A 30 g geared motor lies on its side in a toy robot and lifts a carriage through a pinion and rack; this part holds the motor. Measured from the shaft's axis at the motor's front face, the motor has an 8 mm boss 1.5 mm high around the shaft and two screw ears 25.4 mm apart, 6 mm below the shaft; the floor seat is 20 mm below the shaft, with screw holes 19 mm to either side and 2 mm pegs 6 mm to either side, all 6.5 mm in front of the face. The rack runs upright to the left of the pinion, seen from the front, 4.2 to 9.2 mm before the face, with its back 9.9 mm from the shaft and its foot coming down to 16.8 mm below it; the teeth carry 4.3 N and push the slender rack away with 1.6 N. All four screws, two for the motor and two for the floor, are thread-forming, 2.2 mm across and 6.5 mm long. We build 100,000 robots a year.

The motor needs an upright plate and the floor a flat foot, so the bracket is an L. I mould it in ABS, with one slide for the foot's sole and holes.

The plate is 2.5 mm thick. Its 8.16 mm hole takes the motor's boss, which centres the shaft. In front of the two ears, posts reach 6.5 mm deep to give the screws thread, and ribs run from them down to the foot.

The foot is 44.4 mm wide to take the outer screws, and only 2 mm thick. That leaves about 1 mm under the rack at its lowest. The pegs place the bracket before the screws are driven.

The slender rack would bend away from the pinion under 1.6 N. A shoe on the plate therefore stands about 0.25 mm behind the rack's back, at the height of the pinion, and stops it there.

CAD program (CadQuery, mm):

```python
"""Motor bracket. Carries the lift motor on its side. Drawn about the motor's shaft, which is z; +y is up and the rack lies toward -x."""

import math
import cadquery as cq

WALL = 2.5
RIB = 1.3
DRAFT = 0.6  # degrees, on posts, ribs and bores
SCREW_L = 6.5
PILOT_D, PASS_D, BOSS_D = 1.75, 2.5, 4.6
LEAD_IN = 0.3
MOTOR_OFFSET = 6
MOTOR_EARS = 25.4
MOTOR_BOSS = (8, 1.5)
PINION_Z = 30
LIFT_FACE_Y = -24
BRACKET_Z, BRACKET_FOOT, BRACKET_SCREWS, BRACKET_PEGS = 10, 2, [(-19, -17.5), (19, -17.5)], [(-6, -17.5), (6, -17.5)]
PEG_HOLE = 2.25
RACK_Y = -17.3
RACK_W = 5
RACK_BACK = 9.9


def lean(height, angle=DRAFT):
    return abs(height) * math.tan(math.radians(angle))


def posts(places, root, tip, d, draft=DRAFT):
    """Round posts or cored holes, d across at the tip and wider by their draft toward the root."""
    cone = cq.Solid.makeCone(d / 2 + lean(tip - root, draft), d / 2, tip - root)
    return cq.Workplane("XY", origin=(0, 0, root)).pushPoints(places).eachpoint(cone)


def pilots(places, mouth, floor):
    """Cored holes for thread-forming screws, with a lead-in."""
    bores = posts(places, mouth, floor, PILOT_D - 2 * lean(floor - mouth))
    return bores.union(posts(places, mouth, mouth + LEAD_IN, PILOT_D - 0.1, 45))


def slab(centre, size, root, tip):
    """A rib or a cored pocket, of that size at the tip and wider by its draft toward the root."""
    grow = 2 * lean(tip - root)
    return (
        cq.Workplane("XY", origin=(*centre, root))
        .rect(size[0] + grow, size[1] + grow)
        .workplane(offset=tip - root)
        .rect(*size)
        .loft(ruled=True)
    )


def bracket_holes():
    face = cq.Workplane("XZ", origin=(0, BRACKET_Z - PINION_Z - 1, 0))
    screws = face.pushPoints([(x, y - LIFT_FACE_Y) for x, y in BRACKET_SCREWS]).circle(PASS_D / 2).extrude(-WALL - 2)
    pegs = face.pushPoints([(x, y - LIFT_FACE_Y) for x, y in BRACKET_PEGS]).circle(PEG_HOLE / 2).extrude(-WALL - 2)
    return screws.union(pegs)


foot_y, ears = BRACKET_Z - PINION_Z, [(side * MOTOR_EARS / 2, -MOTOR_OFFSET) for side in (-1, 1)]
half, depth = BRACKET_SCREWS[1][0] + 3.2, BRACKET_SCREWS[1][1] - LIFT_FACE_Y + 3.2

bracket = (
    cq.Workplane("XY")
    .polyline([(-16, foot_y), (-16, 6.5), (6, 6.5), (16, -2), (16, foot_y)])
    .close()
    .extrude(WALL)
    .edges("|Z")
    .edges("not <Y")
    .fillet(3)
)
bracket = bracket.cut(cq.Workplane("XY").circle(MOTOR_BOSS[0] / 2 + 0.08).extrude(WALL))

foot = (
    cq.Workplane("YZ")
    .polyline([
        (foot_y, WALL / 2),
        (foot_y + BRACKET_FOOT + 0.06, WALL / 2),
        (foot_y + BRACKET_FOOT - 0.04, depth),
        (foot_y, depth),
    ])
    .close()
    .extrude(half, both=True)
)
bracket = bracket.union(foot).union(posts(ears, WALL, SCREW_L, BOSS_D - 0.2))
for x, y in ears:
    bracket = bracket.union(slab((x, (foot_y + 1 + y) / 2), (RIB, y - foot_y - 1), WALL, SCREW_L - 0.5))
# a shoe behind the rack keeps it in mesh
bracket = bracket.union(slab((-RACK_BACK - 1.15, 0.5), (1.8, 6), WALL, RACK_Y + RACK_W / 2 - LIFT_FACE_Y))
bracket = bracket.cut(pilots(ears, 0, SCREW_L)).cut(bracket_holes())

result = bracket
```
